A nylon propeller has to be driven by a steel shaft, and nylon creeps under a key or a tight nut. This part stands between them.

The shaft's seat is Ø20, with a key 6 wide and 32 long that stands 2.5 proud. In front of the hub lies a washer Ø44 against a shoulder; behind it a Ø50 washer and an M16 locknut. The two washers are to stand 45 apart, and the shaft's seat ends 4 short of the rear one. The hub's socket will be shaped to this part, with 0.5 of play; both washers must still overlap the nylon all round.

Torque is 13 N m, 26 at peak, in both directions. The joint sits in sea water, and the propeller must come off by hand. Ten a year.

At 26 N m the key pushes with 2.6 kN. Straight into nylon that would be about 40 MPa, and the slot would soon be loose. In steel it is harmless, so the question is how to hand the torque on to the nylon gently.

A hexagon does that, and can be bought as bar. It is 32 across flats and 45 long. With 0.5 of play it turns 1.6° in its socket and then bears beside its six corners, not on whole faces; at 26 N m each corner pushes with about 0.5 kN. The nylon gives there until the strip is wide enough: at 2 wide, and sunk 0.07 at the corner, it carries roughly 6 MPa, still far below the key's 40. It slides out by hand, and its corners measure 37, so both washers still overlap the nylon.

The length is the full 45 between the washers. The locknut therefore clamps steel, and the nylon isn't squeezed. The wall between bore and flats is 6, and 3.4 where the keyway's corners come nearest to them.

I saw it from 316 bar, face and ream it, broach the keyway 2.8 deep and passivate it. It needs no turning.

The part in CadQuery (millimetres):

```python
"""Hub sleeve. Takes the key's torque and the locknut's pull, which the nylon hub would creep under."""

import math

import cadquery as cq

HUB_HEXAGON = 32
KEY = 6
KEY_HUB = 2.8
PROP_SEAT_D = 20
PROP_SEAT = 45

keyway = PROP_SEAT_D / 2 + KEY_HUB

result = (
    cq.Workplane("XY")
    .polygon(6, HUB_HEXAGON / math.cos(math.pi / 6))
    .extrude(PROP_SEAT)
    .faces(">Z")
    .workplane()
    .hole(PROP_SEAT_D)
    .moveTo(keyway / 2, 0)
    .rect(keyway, KEY)
    .cutThruAll()
)
```
